- Upright of a welded machine base. The datum is the centre of its lower end.
- Below: a 25 mm steel pad. An M24 levelling stud rises through it, up to 40 mm into the leg and up to 21 mm off centre.
- Above, at 425 mm: a 30 mm steel deck.
- Sides: horizontal members 100 mm square, centred at 50 and 375 mm, welded on.
- Outer face: M5 x 12 screws at 27 and 398 mm height, 11.5 mm off centre, through 3.5 mm of cover and shim.
- Load: 6 kN down if the machine rests on three feet, and up to 1.6 kN sideways shared by the base.
- Stiffness matters more than strength.
- 1,000 a year, all alike.

Six kilonewtons is little for steel, so joints and stiffness set the section. I use 100 mm square tube, which meets the horizontal members face to face and can be welded all round. Its section is 100² - 80² = 3,600 mm², less about 260 for the round corners, so 6 kN gives 1.8 MPa.

The 10 mm wall is chosen for the cover screws. They reach 8.5 mm past cover and shim, so they hold in a thread cut straight into the tube, with no welded nuts. The 80 mm inside still clears the levelling stud, which needs 33 mm from the centre.

The tube is sawn square to 425 mm. Pad and deck cover both ends, so besides the stud's hole in the pad, a 5.5 mm hole in the face opposite the threads lets hot gas out during welding. Every leg has the same holes, used or not, which keeps one part for all ten places. The threads are cut once the base is welded.

The part in build123d (millimetres):

```python
"""Leg, lying along x with the origin at the middle of its length, 212.5 from either end; the threads are in its -y face."""

from build123d import *

X, Y, Z = Vector(1, 0, 0), Vector(0, 1, 0), Vector(0, 0, 1)
CUT = Mode.SUBTRACT
SKIRT = 130
DECK = 585
TUBE = 100
TUBE_WALL = 10
DECK_T = 30
VENT_D = 5.5
LEG_L = DECK - DECK_T - SKIRT
RAIL_Z = (SKIRT + TUBE / 2, DECK - DECK_T - TUBE / 2)
PANEL_OFF, PILLAR_OFF = 23, 11.5
PANEL_Z = (RAIL_Z[0] - PANEL_OFF, RAIL_Z[1] + PANEL_OFF)


def about(middle, size):
    return middle - size / 2, middle + size / 2


def rods(d, axis, span, *centres, mode=Mode.ADD):
    """Cylinders along an axis; centres are the two other coordinates."""
    with BuildSketch(mode=Mode.PRIVATE) as circles:
        with Locations(*(centres or [(0, 0)])):
            Circle(d / 2)
    slab(circles.sketch, axis, span, mode)


def bores(d, axis, span, *centres):
    rods(d, axis, span, *centres, mode=CUT)


def slab(sketch, axis, span, mode=Mode.ADD):
    """A sketch extruded along an axis; it is drawn in the two other coordinates."""
    plane = Plane.YZ if axis == X else Plane.XZ if axis == Y else Plane.XY
    extrude(Pos(axis * span[0]) * (plane * sketch), span[1] - span[0], dir=axis, mode=mode)


def panes(w, h, radius, *centres):
    """Rectangles with round corners, or slots."""
    with BuildSketch(mode=Mode.PRIVATE) as shape:
        with Locations(*(centres or [(0, 0)])):
            if 2 * radius >= min(w, h):
                SlotOverall(max(w, h), min(w, h), rotation=90 * (h > w))
            elif radius:
                RectangleRounded(w, h, radius)
            else:
                Rectangle(w, h)
    return shape.sketch


length = LEG_L
face_holes = [(z - sum(PANEL_Z) / 2, PILLAR_OFF) for z in PANEL_Z]
top_holes = ()

half = TUBE / 2
with BuildPart() as p:
    slab(panes(TUBE, TUBE, 2 * TUBE_WALL), X, about(0, length))
    slab(panes(TUBE - 2 * TUBE_WALL, TUBE - 2 * TUBE_WALL, TUBE_WALL), X, about(0, length), CUT)
    bores(VENT_D, Y, (half - TUBE_WALL, half))
    if face_holes:
        bores(5, Y, (-half, TUBE_WALL - half), *face_holes)
    for d, x in top_holes:
        bores(d, Z, about(0, TUBE), (x, 0))

result = p.part
```
